This lid closes the dry pod of a pool cleaner, 3 m under water (30 kPa). Datum: the pod's middle at the joint, z up. The body below is 138 × 80 mm with 16 mm corners. Its gasket runs 1.5 mm outside that, and 2.9 mm screws stand at (±20, ±48.5) and (±70.5, ±41.5). The lid carries a rubber button of 19.6 mm at x = −17 that seals from inside by a 24 mm shoulder at z = 23; a 12 × 6.4 mm light pipe at x = 10, bonded at z = 26; and an M10 charge socket at x = −53, whose 15 mm flange seals on a flat at z = 17. A button board of 61 × 27 mm, from x = −36 to 25, hangs inside, its upper face at z = 17.6, on 2.2 mm screws at x = −32.5 and −1.5. The battery, 38 × 70 mm, must be held down through a foam pad whose free top is at z = −4. The main board lies above it, at z = −2 to −0.4; a notch in each long side, from x = −16 to 16 and open outward from y = ±27, gives the way to the pad. The shell's underside falls to about z = 26.3 at x = −40. 30,000 a year.

Water pressure, flat sealing faces and many fixed heights ask for a stiff plastic that keeps its size in the wet: glass-filled PBT, injection moulded, 3 mm thick.

The lid has two levels. The main top at z = 17 gives the socket its flat; a console of 70 × 36 mm rises to 26 for button and light pipe, and its ceiling at 23 is the button's sealing face. Over the 74 mm span, 30 kPa gives about 0.75 × 0.03 × (74/3)² = 14 MPa, low for this plastic even with holes in it.

The flange is 3 mm thick and reaches 6 mm out, with a lobe at each screw. The 17 mm side walls stiffen it where the screws are 83 mm apart.

Two ribs, 28 mm long, hang to z = −4.6 and press the pad by 0.6 mm, so the battery cannot rattle. Two small posts carry the button board. All of it draws straight up and down, without slides.

The model, in build123d:

```python
"""Pod lid. The pod's middle is at x = y = 0, but the joint is at z = 147.

BUTTON_X, LAMP_X and PORT_X count from the cleaner's middle, which lies at x = -9 here.
"""

import math
from build123d import *

DRAFT = 1
RIB_DRAFT = 0.6
SMALL_PILOT = 1.9
LEAD_IN = 0.4
CLEAR = 3.2
BOSS = 6.5
BUTTON_X = -8
BUTTON_D = 19.6
LAMP_X = 19
LAMP_L = 12
LAMP_W = 6.4
PORT_X = -44
POD_X = 9
POD_WALL = 3
CASE_L = 138
CASE_W = 80
CASE_R = 16
JOINT_Z = 147
POD_FLANGE = 6
LID_FLANGE_T = 3
PIT_Z = 79
LID_SCREWS = [(sx * x, sy * y) for x, y in ((20, 48.5), (70.5, 41.5)) for sx in (1, -1) for sy in (1, -1)]
LID_Z, LID_R, CONSOLE_X, CONSOLE_W, CONSOLE_R, CONSOLE_Z = 164, 7, (-40, 29), 35, 9, 173
PACK_H = 57
PAD_T = 2
PAD_SQUEEZE = 0.6
CLAMP_Y = 31
PACK_Z = PIT_Z + POD_WALL + PAD_T
BOARD_T = 1.6
NOTCH_HALF = 16
KEY_Z = 163
KEY_SCREW_X = 15.5
JACK_THREAD = 10


def lean(height, angle=DRAFT):
    return abs(height) * math.tan(math.radians(angle))


def up(z):
    return Plane.XY.offset(z)


def down(z):
    return Plane((0, 0, z), x_dir=(1, 0, 0), z_dir=(0, 0, -1))


def both_sides(places):
    return [(x, side * y) for x, y in places for side in (1, -1)]


def post(d, z0, z1, draft=RIB_DRAFT):
    """A round boss or cored hole, d across at z0, that narrows toward z1 (widens, with a negative draft)."""
    foot, height = up(z0) if z1 > z0 else down(z0), abs(z1 - z0)
    return Solid.make_cone(d / 2, d / 2 - lean(height, draft), height, foot) if draft else Solid.make_cylinder(d / 2, height, foot)


def block(length, width, z0, z1, draft=DRAFT, r=0):
    """A rib, pad or pocket, length by width at z0, that narrows toward z1 (widens, with a negative draft)."""
    if draft < 0:
        grown = lean(z1 - z0, -draft)
        return block(length + 2 * grown, width + 2 * grown, z1, z0, -draft, r and r + grown)
    with BuildPart() as pad:
        with BuildSketch(up(z0) if z1 > z0 else down(z0)):
            RectangleRounded(length, width, r) if r else Rectangle(length, width)
        extrude(amount=abs(z1 - z0), taper=draft)
    return pad.part


def turned(profile):
    """A body of revolution about z, from (radius, z) corners."""
    with BuildPart() as body:
        with BuildSketch(Plane.XZ):
            with BuildLine():
                Polyline(*profile, close=True)
            make_face()
        revolve(axis=Axis.Z)
    return body.part


def pilot(d, z0, z1):
    """The cored hole for a thread-forming screw, from its lead-in at z0 to z1."""
    return turned([(0, z0), (d / 2 + LEAD_IN, z0), (d / 2, z0 + math.copysign(LEAD_IN, z1 - z0)), (d / 2 - lean(z1 - z0, RIB_DRAFT), z1), (0, z1)])


def case(inset, z0, z1, draft=DRAFT):
    return block(CASE_L - 2 * inset, CASE_W - 2 * inset, z0, z1, draft, CASE_R - inset)


def pod_flange(z):
    """From the joint to z, with a lobe for each of the lid's screws."""
    with BuildPart() as flange:
        add(case(-POD_FLANGE, JOINT_Z, z))
        with Locations(*LID_SCREWS):
            add(post(BOSS + 2, JOINT_Z, z, DRAFT))
    return flange.part


KEY_SCREWS = [(BUTTON_X - POD_X + side * KEY_SCREW_X, 0) for side in (1, -1)]


def lid_hull(wall=0):
    with BuildPart() as hull:
        add(case(wall, JOINT_Z, LID_Z - wall, 2))
        fillet(hull.edges().group_by(Axis.Z)[-1], LID_R - wall)
        with Locations((sum(CONSOLE_X) / 2, 0)):
            add(block(CONSOLE_X[1] - CONSOLE_X[0] - 2 * wall + 1, CONSOLE_W - 2 * wall + 1, LID_Z - POD_WALL - 1, CONSOLE_Z - wall, r=CONSOLE_R - wall))
        fillet(hull.edges().group_by(Axis.Z)[-1], POD_WALL + 0.5 - wall)
    return hull.part


ceiling = CONSOLE_Z - POD_WALL
with BuildPart() as lid:
    add(lid_hull())
    add(pod_flange(JOINT_Z + LID_FLANGE_T))
    add(lid_hull(POD_WALL), mode=Mode.SUBTRACT)
    with Locations(*both_sides([(0, CLAMP_Y)])):  # these press the battery into its pit
        add(block(2 * NOTCH_HALF - 4, 1.6, PACK_Z + PACK_H + PAD_T - PAD_SQUEEZE, LID_Z - 1.5, -RIB_DRAFT))
    with Locations(*KEY_SCREWS):
        add(post(5.2, KEY_Z + BOARD_T, ceiling + 0.5, -RIB_DRAFT))
        add(pilot(SMALL_PILOT, KEY_Z + BOARD_T, ceiling + 1), mode=Mode.SUBTRACT)
    with BuildSketch(up(JOINT_Z)):
        with Locations((BUTTON_X - POD_X, 0)):
            Circle(BUTTON_D / 2)
        with Locations((LAMP_X - POD_X, 0)):
            SlotOverall(LAMP_L + 0.2, LAMP_W + 0.2)
        with Locations((PORT_X - POD_X, 0)):
            Circle(JACK_THREAD / 2 + 0.15)
        with Locations(*LID_SCREWS):
            Circle(CLEAR / 2)
    extrude(amount=CONSOLE_Z - JOINT_Z, mode=Mode.SUBTRACT)

result = lid.part
```
